- Closes one side of the roller housing of a C-arm, close to patient and staff.
- Datum: the C's centre; x away from the wall, y across the C, z up.
- The C's flank passes at y = 90. Its roller groove, radius 1,031 to 1,073, must not be open to hands here. Where it runs in at the housing's two ends, steel guards on the roller carriers fill it.
- The housing's back sheet ends at y = 94, with outside faces at x = −1,299 and z = ±308. The cap should continue them. They meet in bends of 3.5 mm outside radius.
- Inside: plates, axles and screw heads up to y = 151.
- Three spacers end at y = 178, with M5 threads at (−1,235, 0) and (−1,082, ±266).
- A fixed cover lies at x = −1,305; the housing turns in front of it.
- Wiped with disinfectant, knocked now and then. 120 a year.

This is a large, light tray with one open side, wanted in small numbers. Thermoforming needs a single simple mould and suits it. Flame-retardant ABS is tough enough for knocks, and the paint takes the wiping.

The rim lies at y = 95, meeting the back sheet and leaving 5 mm to the moving flank. From there the tray is 86 mm deep to y = 181, so its 3 mm wall rests on the spacers at 178.

Back and ends follow the sheet, 616 mm high. The front is an arc of 1,028 mm radius, just inside the groove's inner edge, so the whole groove is covered beside the housing.

The walls lean 3° to release from the mould. With back corners of 16 mm at the rim, the back sheet's bare edge would stand (16 − 3.5) × 0.414 = 5 mm proud of the cap. So these corners start at 3.5 mm at the rim, flush with the sheet's bends, and widen to 16 mm at the face, where the plastic thins most. That makes them lean about 8°, so they release too. Front corners of 16 mm and a face edge of 8 mm also keep the plastic from thinning sharply, and leave nothing keen on the cap. Three screws hold it, so service takes a minute.

The model, in CadQuery:

```python
"""Holder cap."""

from math import radians, sqrt, tan
import cadquery as cq

CLEARANCE = {3: 3.4, 4: 4.5, 5: 5.5, 6: 6.6, 8: 9, 10: 11, 12: 13.5, 16: 17.5}  # ISO 273
WALL = 3
DRAFT = 3
HOLDER_W, HOLDER_H, HOLDER_BACK, HOLDER_R, HOLDER_GAP = 362, 616, -1299, 1028, 190
CHEEK_H = 560

CAP_SPOTS = [(-1235, 0), (-1082, -(CHEEK_H - 28) / 2), (-1082, (CHEEK_H - 28) / 2)]


def holder_skin(inset):
    """Its back corners have the radius of the back sheet's bends at the rim, and widen toward the face."""
    rim, face = HOLDER_GAP / 2, HOLDER_W / 2 - inset
    sections = []
    for y, back_r in ((rim, 3.5), (face, 16)):
        less = inset + (y - rim) * tan(radians(DRAFT))
        back, half, r = HOLDER_BACK + less, HOLDER_H / 2 - less, HOLDER_R + less
        tip = -sqrt(r**2 - half**2)
        section = (
            cq.Sketch()
            .segment((back, -half), (tip, -half))
            .arc((tip, -half), (-r, 0), (tip, half))
            .segment((tip, half), (back, half))
            .segment((back, half), (back, -half))
            .assemble()
            .vertices("<X")
            .fillet(back_r - inset)
            .reset()
            .vertices(">X")
            .fillet(16 - less)
            .reset()
        )
        sections.append(section.moved(cq.Location((0, 0, rim - y))))
    return (
        cq.Workplane("XZ", origin=(0, rim, 0))
        .placeSketch(*sections)
        .loft(ruled=True)
        .faces(">Y")
        .edges()
        .fillet(8 - inset)
    )


holes = (
    cq.Workplane("XZ", origin=(0, HOLDER_W / 2 + 1, 0))
    .pushPoints(CAP_SPOTS)
    .circle(CLEARANCE[5] / 2)
    .extrude(WALL + 2)
)

result = holder_skin(0).cut(holder_skin(WALL)).cut(holes)
```
